Upright for the rear corners of a gantry, which also brings the cables up to the beam. Heights are from the floor, y across the rear face from its middle.

It stands on a base plate at 135 mm and carries a cap plate at 2,590. A 200 mm square outrigger and a strut of the same size are welded to its outer side, and a 260 mm square brace pad at 1,450 to its inner side.

On the rear face sits a 240 mm square connector plate, centred at 1,300, with M6 screws at ±105 both ways. Behind it stand two groups of three sockets, on 44 mm circles at y ±50, 45 up, a stop button's contacts, 45 deep, 65 down, and two earth lugs, one at y 0, 25 down, and one at y 22, 38 down. M6 earth screws go at y ±40, 1,140 high, and y 0, 2,500 high. Six cables, up to 13 mm thick, rise inside.

Load: 20 kN down; in a buffer stop also 30 kN·m at the foot. We need 40 a year.

Cables inside and bending at the foot both point to a closed tube. I take 300 mm square S235 tube with 6 mm wall, sawn to 2,455 mm. Its section modulus is about 665 cm³, so 30 kN·m gives 45 MPa, and the 20 kN adds 3. The 300 mm faces round off over their last 12 mm, which leaves 8 mm of flat beside the brace pad, enough for a 5 mm fillet weld.

The wall also serves as the nut for the connector plate and the earth screws: M6 in 6 mm is one diameter of thread.

One window behind the whole connector plate would cut most of the rear face away. I trepan three 80 mm holes instead, two at y ±50, 45 mm up, for the sockets, and one 50 mm down for the stop button and earth lugs. At least 20 mm of wall stays between them. They lie near mid-height, where a column held at both ends bends least.

The model, in CadQuery:

```python
"""Rear column."""

import cadquery as cq


def grid(xs, ys):
    return [(x, y) for x in xs for y in ys]


def pair(half, middle=0):
    return (middle - half, middle + half)


BASE_TOP = 135
COLUMN, COLUMN_TOP = 300, 2590
COLUMN_WALL = 6
CABLE_WAY = 80
PANEL_Z = 1300
PANEL_SCREWS = grid(pair(105), pair(105))
PANEL_WAYS = [(-50, 45), (50, 45), (0, -50)]
COLUMN_EARTHS = grid(pair(40), [-160]) + [(0, 1200)]  # from the middle of the connector plate: strap to the plate, main terminal, strap to the beam


def tube(w, h, wall, start, end):
    """Cold-formed hollow section along z (EN 10219)."""
    plane = cq.Workplane("XY", origin=(0, 0, start))
    outer = plane.rect(w, h).extrude(end - start).edges("|Z").fillet(2 * wall)
    inner = plane.rect(w - 2 * wall, h - 2 * wall).extrude(end - start).edges("|Z").fillet(wall)
    return outer.cut(inner)


def make_rear_column():
    panel = cq.Workplane("YZ", origin=(COLUMN / 2, 0, PANEL_Z))
    return (
        tube(COLUMN, COLUMN, COLUMN_WALL, BASE_TOP, COLUMN_TOP)
        .copyWorkplane(panel)
        .pushPoints(PANEL_WAYS)
        .hole(CABLE_WAY, COLUMN_WALL)
        .copyWorkplane(panel)
        .pushPoints(PANEL_SCREWS + COLUMN_EARTHS)
        .hole(6, COLUMN_WALL)
    )


result = make_rear_column()
```
